Needed: ten covers a year for the upper tail of a rover's hull, removable by hand, that let warm air out. Datum: the rear axle's middle, y back, z up, mm.
- The tail is a half-round of radius 24 about the axle.
- The opening is 88 wide, starts at y = -1.5 and ends on a level seam at z = 13.
- Along its front edge the hull has a tongue 2.5 long, from z = 18 to 21.3, with gaps 9.6 wide at x = ±20.5. A 6 × 2 magnet faces back in each gap, at z = 18.
- Inside, an aerial's tip reaches z = 16 at x = -32, y = 5.
- The rover runs outdoors in dry dust and is handled often.

A shell 2.4 mm thick continues the hull's curve, with 0.3 mm of play at the sides and the seam. PETG is printed on its side, so the layers run round the curve and take bending along their length.

The groove fits the tongue with 0.2 mm of play and carries the front edge. Two pads 4.5 mm deep hold the magnets that pull the cover forward against the hull.

A level cut through the round tail would leave an outer edge of about 56°, which chips easily. It is trimmed to an upright land about 1 mm high.

Nine slots, 9 × 2.5 mm at 7 mm pitch, let the warm air out at the top. They start 2 mm behind the magnet pads, so they do not weaken them.

The part in FreeCAD (millimetres):

```python
"""Rear cover. The origin is the middle of the front axle; the rear axle, the brief's datum, lies at y = WHEELBASE = 155."""

import FreeCAD as App
import Part
from FreeCAD import Vector
from math import asin, cos, sin, sqrt

GAP = 0.3  # play of a printed fit
FIT = 0.1  # from the shell's inside down to the groove's roof
PITCH, LINKS, TEETH = 15.5, 32, 12
RUN = LINKS // 2 - TEETH // 2  # links in a straight run
WHEELBASE = RUN * PITCH
MAGNET_D, MAGNET_H = 6, 2
HULL_R, WALL = 24, 2.4
ROOM_R = HULL_R - WALL
COVER_X, COVER_Y = 44, 1.5
REAR_SEAM_Z = 13
REAR_COVER_L = 20.7
REAR_VENTS = 9
REAR_VENT_PITCH = 7
LIP_L, LIP_PLAY, LIP_WALL = 2.5, 0.2, 1.8  # tongue and groove along the covers' top edges
RIM_Z = 18
COVER_MAGNET_X = 20.5
COVER_MAGNET_Z = 18
MAGNET_PAD = 9
SLOT_W = 2.5


def both(size):
    return -size, size


def block(xs, ys, zs):
    return Part.makeBox(xs[1] - xs[0], ys[1] - ys[0], zs[1] - zs[0], Vector(xs[0], ys[0], zs[0]))


def line(a, b):
    return Part.LineSegment(a, b).toShape()


def arc(a, b, c):
    return Part.Arc(a, b, c).toShape()


def cover_shell():
    """The hull's rear top, half-round about the rear axle."""
    x = -(COVER_X - GAP)
    front = WHEELBASE - COVER_Y
    back = front + REAR_COVER_L
    low = REAR_SEAM_Z + GAP

    def on_arc(radius, angle):
        return Vector(x, WHEELBASE + radius * cos(angle), radius * sin(angle))

    top = asin(1)
    outer_end = asin(sqrt(HULL_R**2 - (back - WHEELBASE) ** 2) / HULL_R)
    inner_end = asin(low / ROOM_R)
    a = Vector(x, front, HULL_R)
    b = Vector(x, WHEELBASE, HULL_R)
    c = on_arc(HULL_R, outer_end)
    d = Vector(x, back, low)
    e = on_arc(ROOM_R, inner_end)
    f = Vector(x, WHEELBASE, ROOM_R)
    g = Vector(x, front, ROOM_R)
    outline = Part.Wire([
        line(a, b),
        arc(b, on_arc(HULL_R, (top + outer_end) / 2), c),
        line(c, d),  # its lower edge ends in a land
        line(d, e),
        arc(e, on_arc(ROOM_R, (top + inner_end) / 2), f),
        line(f, g),
        line(g, a),
    ])
    return Part.Face(outline).extrude(Vector(2 * (COVER_X - GAP), 0, 0))


def vent(x, y, length):
    r = SLOT_W / 2
    y0, y1 = y - length / 2 + r, y + length / 2 - r
    a, b = Vector(x - r, y0, 0), Vector(x + r, y0, 0)
    c, d = Vector(x + r, y1, 0), Vector(x - r, y1, 0)
    outline = Part.Wire([
        arc(a, Vector(x, y0 - r, 0), b),
        line(b, c),
        arc(c, Vector(x, y1 + r, 0), d),
        line(d, a),
    ])
    return Part.Face(outline).extrude(Vector(0, 0, HULL_R + 1))


def magnet_pad(x, face_y, back):
    """A pad with a round lower end, reaching up into the shell."""
    r, z, top = MAGNET_PAD / 2, COVER_MAGNET_Z, ROOM_R + 1
    a, b = Vector(x - r, face_y, z), Vector(x + r, face_y, z)
    c, d = Vector(x + r, face_y, top), Vector(x - r, face_y, top)
    outline = Part.Wire([
        arc(a, Vector(x, face_y, z - r), b),
        line(b, c),
        line(c, d),
        line(d, a),
    ])
    return Part.Face(outline).extrude(Vector(0, back - face_y, 0))


def cover_fastening(cover, face_y):
    """Two pads under the deck hold a cover's magnets; the groove between them takes the body's tongue"""
    back = face_y + LIP_L + LIP_PLAY + LIP_WALL
    between_pads = both(COVER_MAGNET_X - MAGNET_PAD / 2)
    added = [block(both(COVER_MAGNET_X), (face_y, back), (RIM_Z - LIP_PLAY - LIP_WALL, ROOM_R + 1))]
    removed = [block(between_pads, (face_y, face_y + LIP_L + LIP_PLAY), (RIM_Z - LIP_PLAY, ROOM_R - FIT))]
    for x in both(COVER_MAGNET_X):
        added.append(magnet_pad(x, face_y, back))
        removed.append(Part.makeCylinder((MAGNET_D + GAP) / 2, MAGNET_H, Vector(x, face_y, COVER_MAGNET_Z), Vector(0, 1, 0)))
    return cover.multiFuse(added).removeSplitter().cut(removed)


cover = cover_shell()
vents = [
    vent((i - (REAR_VENTS - 1) / 2) * REAR_VENT_PITCH, WHEELBASE + 9.5, 9)
    for i in range(REAR_VENTS)
]
cover = cover.cut(vents)
cover = cover_fastening(cover, WHEELBASE - COVER_Y)

result = cover.removeSplitter()
Part.show(result)
```
